- Gives a lock screw something firm to hold in the foam root of a removable wing panel.
- Datum: the screw's axis, and the wing's chord plane at height 0.
- From below, an M3 x 8 screw comes through a hard socket in the body. The socket's top face is at −9.2 mm, and the screw's head bears at −10.6 mm.
- The foam round the axis is solid for 8 mm toward the body and 36 mm toward the tip, 22 mm wide. It is split at height 0, so the part can be laid in there and glued.
- The panel weighs 0.46 kg and slides on tubes. The lock alone keeps it from sliding off: allow 10 g sideways, 45 N.
- The owner undoes the screw for every trip.
- 16,000 a year, two per aircraft.

Foam cannot hold a thread, and a screw drawn up against it would crush it. This lug spreads the pull and gives the screw a hard stop.

A plate 38 by 16 mm and 1.6 mm thick lies on the chord plane. It runs mostly toward the tip, where the solid foam is. Its glue face is about 550 mm², so 45 N makes only 0.08 MPa. Two 5 mm holes let the glue key through.

An 8 mm boss reaches down to −9.2 mm and lands on the body's socket, so the screw clamps plastic on plastic and leaves the foam unloaded. The boss takes a brass M3 insert, because a thread cut in plastic would wear with use. Above the insert the hole stays open at 3.4 mm for the screw's tip.

ABS is enough at these loads and bonds well. It is injection-moulded, with the plate in one tool half and the lightly drafted boss in the other.

The model, in CadQuery:

```python
"""Root lug."""

import math
import cadquery as cq

SEAM = 0.2  # between foam mouldings
TONGUE_Z = (-9, 14)


def tan(angle):
    return math.tan(math.radians(angle))


lug = (
    cq.Workplane("XY")
    .center(13, 0)
    .rect(38, 16)
    .extrude(1.6)
    .edges("|Z")
    .fillet(3)
)
keys = cq.Workplane("XY").pushPoints([(16, 0), (25, 0)]).circle(2.5).extrude(1.6)
lug = lug.cut(keys)  # keys for the glue

length = SEAM - TONGUE_Z[0]
peg = cq.Solid.makeCone(
    8 / 2, 8 / 2 - length * tan(0.6), length, cq.Vector(0, 0, 0), cq.Vector(0, 0, -1)
)
lug = lug.union(cq.Workplane(obj=peg))

# for an M3 insert
lug = lug.cut(cq.Workplane("XY", origin=(0, 0, -10)).circle(4 / 2).extrude(6))
lug = lug.cut(cq.Workplane("XY", origin=(0, 0, -4)).circle(3.4 / 2).extrude(6))

result = lug
```
